Background: a fish robot's trunk has two soft silicone flanks with gas channels that are open toward the middle. A plastic film between them acts as the spine. This part joins all three.

Datum: front face of the trunk, on its mid-plane; s rearward, z up, in mm.

- Close the channels of both flanks, gas-tight at 0.56 bar on either side.
- The flanks are 152 long. Their edges stand at z ±47.5 in front, ±30 at s 84 and ±13.5 at the end.
- The film is acetal, 0.5 thick, on the mid-plane from s 1.5. Its edges lie 3 inside the flanks' at s 1.5 and s 84. It has rows of 3 mm holes, and runs on in front as four tongues and behind as a fin.
- Nothing bonds to acetal.
- At s 0 the front ends of the flanks and of this layer are glued to a connector plate of firm silicone. The film's tongues catch in a steel faceplate inside it.
- Bend with the trunk, 52 degrees in front and 25 behind, to both sides, adding little stiffness.
- Support the film where the fin leaves the trunk.

Quantity: three a year, for use in fresh water.

Glue won't hold on acetal, so the layer is cast round the film. Silicone flows through the 3 mm holes and ties both faces together. It is the same Shore 15A silicone as suits the flanks, so it bends with them and bonds to them.

The sheet is 2 mm thick, which leaves 0.75 mm on each side of the film. That is enough to close the channels, since gas presses the silicone against the film. It lies near the middle of the bend, where it adds little stiffness. As far as the fin's root a solid edge remains above and below the film, so gas can't creep out there along the acetal.

At the rear the sheet flares into two lobes, up to about 23 mm from the axis, and ends at s 156. They cover the film there but hardly spread its bending: at 0.4 MPa against the acetal's 2800, they add only about 1% to its stiffness. What keeps the bend from being sharp at the trunk's end is the film itself. It is 50 mm high there, with a bending stiffness of about 1460 N mm², to which the flanks add only about 650.

The last row of holes under the flanks is at s 132.5. Behind it only a rim about 1 mm wide would join the lobes' two faces, and they could peel open at the rear. So one more 3 mm key of silicone passes through the film under each lobe, at s 150 and z ±17, and leaves only about 4.5 mm of the lobe free above and behind it. The film's designer is asked for these two holes. They take 6 of the film's 47 mm there and leave it a bending stiffness of about 1200 N mm², still more than the 820 at the fin's root, where it is 28 mm high.

Six pairs of 1.3 mm pips in each mould face hold the film in the middle. They leave small dimples, which the bond to the flanks fills.

The model, in build123d:

```python
"""Centre layer. X points forward and Y to the left: the brief's s is -7 - x, and a station is s + 153."""

import functools
import math
from build123d import *

FRONT_LENGTH, TRUNK_LENGTH, FORK_LENGTH = 146, 159, 339
CONNECTOR_THICK = 7
OVERTRAVEL = 0.4  # the connector plate's front face stands this far off the fish's rigid front
FACEPLATE_THICK = 1.21
FACEPLATE_X = -(CONNECTOR_THICK + OVERTRAVEL + FACEPLATE_THICK) / 2  # its rear face
TRUNK_START, TRUNK_SPLIT, TRUNK_END = FRONT_LENGTH + CONNECTOR_THICK, 237, FRONT_LENGTH + TRUNK_LENGTH
TRUNK_ROWS = [(TRUNK_START, 22.5, 47.5), (TRUNK_SPLIT, 14.4, 30), (TRUNK_END, 5, 13.5)]  # station, half width, half height at rest
CENTRE_THICK, FILM_THICK, FILM_MARGIN = 2, 0.5, 3  # the film ends this far under back and belly
CHANNEL_PITCH = 5
FRONT_CHANNELS = [158 + CHANNEL_PITCH * k for k in range(16)]
RIBS = [FRONT_CHANNELS[0] + CHANNEL_PITCH * (k + 0.5) for k in range(26)]
FIN_ROOT, FIN_SHOULDER, FIN_TIP = (291, 14), (FORK_LENGTH, 52), (362, 59)  # station, half height
FIN_BELLY, SHOULDER_R = (355, 25), 30  # a point of the trailing edge; the round of the leading one
FIN_WEB, FIN_WEB_R = [(291, 15.3), (302, 24), (309, 19), (309, 0)], 5  # the centre layer flares over the fin's root in two lobes
FILM_START = TRUNK_START + FILM_MARGIN / 2
KEY_HOLE_D, KEY_PITCH = 3, 8  # under each rib a row of silicone keys passes through the film
LOBE_KEY = (303, 17)  # station, height: one more key ties each lobe's two faces together
PIP_D, PIP_RIBS = 1.3, RIBS[2::4]  # the mould's pips hold the film in the middle, and leave dimples that the bond fills
TONGUE_COUNT, TONGUE_PITCH = 4, 12
TONGUES_Z = [TONGUE_PITCH * (k - (TONGUE_COUNT - 1) / 2) for k in range(TONGUE_COUNT)]
TONGUE_WIDE, TONGUE_FORK, TONGUE_HEAD, TONGUE_BARB = 8, 2, 1.6, 0.8
TONGUE_ROOT_R = (TONGUE_PITCH - TONGUE_WIDE) / 2  # each prong leaves the film in a full round, since acetal cracks at a sharp root
FIN_MARKER_AT = (351, 51)
FIN_MARKER_HOLE = 3.5


def lengthwise(y):
    """The side plane at y, facing right: a sketch's x is the hull's X, its y the hull's Z."""
    return Plane.XZ.offset(-y)


def spine_x(station):
    return FRONT_LENGTH - station


def trunk_size(station):
    """Half width and half height of the trunk: parabolas through its three rows."""
    weights = [math.prod((station - b[0]) / (a[0] - b[0]) for b in TRUNK_ROWS if b is not a) for a in TRUNK_ROWS]
    return tuple(sum(w * row[i] for w, row in zip(weights, TRUNK_ROWS)) for i in (1, 2))


BACKWARD = (-1, 0, 0)
LEFT = (0, 1, 0)
UP = (0, 0, 1)
FILM_PLANE = Plane((FRONT_LENGTH, -FILM_THICK / 2, 0), x_dir=BACKWARD, z_dir=LEFT)  # the film's x is the station, its y the height


def key_holes():
    """Station and height; the rows stop short of the film's edge, and one more key lies under each lobe."""
    rows = [(s, up * z) for s in RIBS for z in range(KEY_PITCH // 2, int(trunk_size(s)[1] - FILM_MARGIN - KEY_HOLE_D), KEY_PITCH) for up in (1, -1)]
    return rows + [(LOBE_KEY[0], up * LOBE_KEY[1]) for up in (1, -1)]


def pips():
    """Station and height: a pair under every fourth rib, each between two keys, or in the fifth pair between the last key and the film's edge."""
    return [(s, up * KEY_PITCH * round(trunk_size(s)[1] / 2 / KEY_PITCH)) for s in PIP_RIBS for up in (1, -1)]


@functools.cache
def make_spine_film():
    """Spine and forked fin in one flat film, which bends but cannot stretch. Its tongues snap through the faceplate, and take the chambers' thrust there."""
    edge = [(FILM_START, 0), *((s, trunk_size(s)[1] - FILM_MARGIN) for s in (FILM_START, TRUNK_SPLIT)), FIN_ROOT, FIN_SHOULDER, FIN_TIP]
    catch, half = FRONT_LENGTH - FACEPLATE_X - FACEPLATE_THICK, TONGUE_WIDE / 2
    tongue = [(FILM_START, half), (catch, half), (catch, half + TONGUE_BARB), (catch - 0.4, half + TONGUE_BARB), (catch - TONGUE_HEAD, half - 0.1)]
    with BuildPart() as film:
        with BuildSketch() as flat:
            with BuildLine():
                Polyline(*edge)
                ThreePointArc(FIN_TIP, FIN_BELLY, (FORK_LENGTH, 0))
                Line((FORK_LENGTH, 0), edge[0])
            make_face()
            fillet(flat.vertices().sort_by_distance(FIN_SHOULDER)[0], SHOULDER_R)
            with Locations(FIN_MARKER_AT):
                Circle(FIN_MARKER_HOLE / 2, mode=Mode.SUBTRACT)
            mirror(about=Plane.XZ)
            with Locations((FILM_START, 0)), GridLocations(0, TONGUE_PITCH, 1, TONGUE_COUNT + 1):
                Circle(TONGUE_ROOT_R, mode=Mode.SUBTRACT)
            with Locations(*((0, z) for z in TONGUES_Z)):
                Polygon(*tongue, *((s, -z) for s, z in tongue[::-1]), align=None)
            with Locations(*((catch, z) for z in TONGUES_Z)):
                SlotOverall(2 * (FRONT_CHANNELS[0] - catch), TONGUE_FORK, mode=Mode.SUBTRACT)
            with Locations(*key_holes()):
                Circle(KEY_HOLE_D / 2, mode=Mode.SUBTRACT)
        extrude(amount=FILM_THICK, dir=UP)
    return film.part


@functools.cache
def centre_body():
    """The centre layer as its mould forms it."""
    back = [(spine_x(s), trunk_size(s)[1]) for s in (TRUNK_START, (TRUNK_START + TRUNK_END) / 2, TRUNK_END)]
    with BuildSketch() as lobe:
        Polygon(*((spine_x(s), z) for s, z in [(FIN_WEB[0][0], 0), *FIN_WEB]), align=None)
        fillet(lobe.vertices().sort_by(Axis.Y)[-2:], FIN_WEB_R)
    with BuildPart() as sheet:
        with BuildSketch(lengthwise(0)):
            with BuildLine():
                Bezier(back[0], (back[1][0], 2 * back[1][1] - (back[0][1] + back[2][1]) / 2), back[2])
                Polyline(back[2], (back[2][0], 0), (back[0][0], 0), back[0])
            make_face()
            add(lobe.sketch)
            mirror(about=Plane.XZ)
            with Locations(*((spine_x(s), z) for s, z in pips())):
                Circle(PIP_D / 2, mode=Mode.SUBTRACT)
        extrude(amount=CENTRE_THICK / 2, both=True)
    return sheet.part


@functools.cache
def make_centre_layer():
    """Silicone cast round the film; it closes the channels of both halves."""
    with BuildPart() as centre:
        add(centre_body())
        add(FILM_PLANE * make_spine_film(), mode=Mode.SUBTRACT)
    return centre.part


result = make_centre_layer()
```
